- One of two upright side plates that join a stacker's fork carriage to its mast rollers.
- Datum: the lower roller's axis; "forward" is towards the forks.
- Roller pins, with 24.8 mm spigots 12 mm long, sit at the datum and 325 mm above it.
- Two fork bars have their rear faces 100 mm forward. The lower covers heights from -14 to 84 mm, the upper from 295 to 393 mm.
- Fork hooks wrap up to 10 mm behind the bars, below -4 and above 381 mm.
- Room: 45 mm backward, where a cross-bar passes; down to -44 mm; up to 374 mm beside the rollers, where stops come down.
- The rollers push with 11.5 kN each, in opposite directions, fore and aft.
- A plate for the lifting chains joins the inner face.
- Yearly need: 600.

The main forces act close to the plate's plane, so flat plate is right. I use 20 mm S355, plasma-cut, with the two 25 mm pin holes drilled. The thickness takes the whole of the spigot's 12 mm.

The outline follows its limits. It starts 40 mm behind the rollers and runs from 35 mm below the datum to 358 mm above, 16 mm under the stops. The front edge meets the bars between 11 and 363 mm, which gives 73 mm of weld on the lower bar and 68 mm on the upper, and stays clear of the hooks. A slanted lower corner leads from the roller out to the bar.

The rollers' couple is 11.5 kN x 325 mm = 3.7 kN m. Even if all of it bent the 140 mm wide section through the upper pin hole, the stress would be about 72 MPa.

The model, in CadQuery:

```python
"""Carriage cheek. X points forward, Y up, and Z through the thickness; the lower roller's axis is at X = 385, Y = 165."""

import cadquery as cq

MAST_X = 385
CHANNEL = (100, 50, 14)
MAST_BACK = MAST_X + CHANNEL[0] / 2
CARRIAGE_ROLLERS = (165, 490)
PIN_SPIGOT = 25
FORK_X = 555
FORK_T = 40
FORK_Z = 115
BAR_FACE = FORK_X - FORK_T
BAR_Z = FORK_Z - FORK_T + 76
BAR_SPAN = 407
BAR_T = 30
BAR_BACK, BAR_TOP = BAR_FACE - BAR_T, BAR_Z + BAR_SPAN
CHEEK_X, CHEEK_Z, CHEEK_T = 345, (130, 523), 20  # the top edge stays clear of the stops that come down beside the rollers

result = (
    cq.Workplane("XY")
    .polyline([
        (CHEEK_X, CHEEK_Z[0]),
        (MAST_BACK, CHEEK_Z[0]),
        (BAR_BACK, BAR_Z + 25),
        (BAR_BACK, BAR_TOP - 30),
        (MAST_BACK, CHEEK_Z[1]),
        (CHEEK_X, CHEEK_Z[1]),
    ])
    .close()
    .pushPoints([(MAST_X, z) for z in CARRIAGE_ROLLERS])
    .circle(PIN_SPIGOT / 2)
    .extrude(CHEEK_T)
)
```
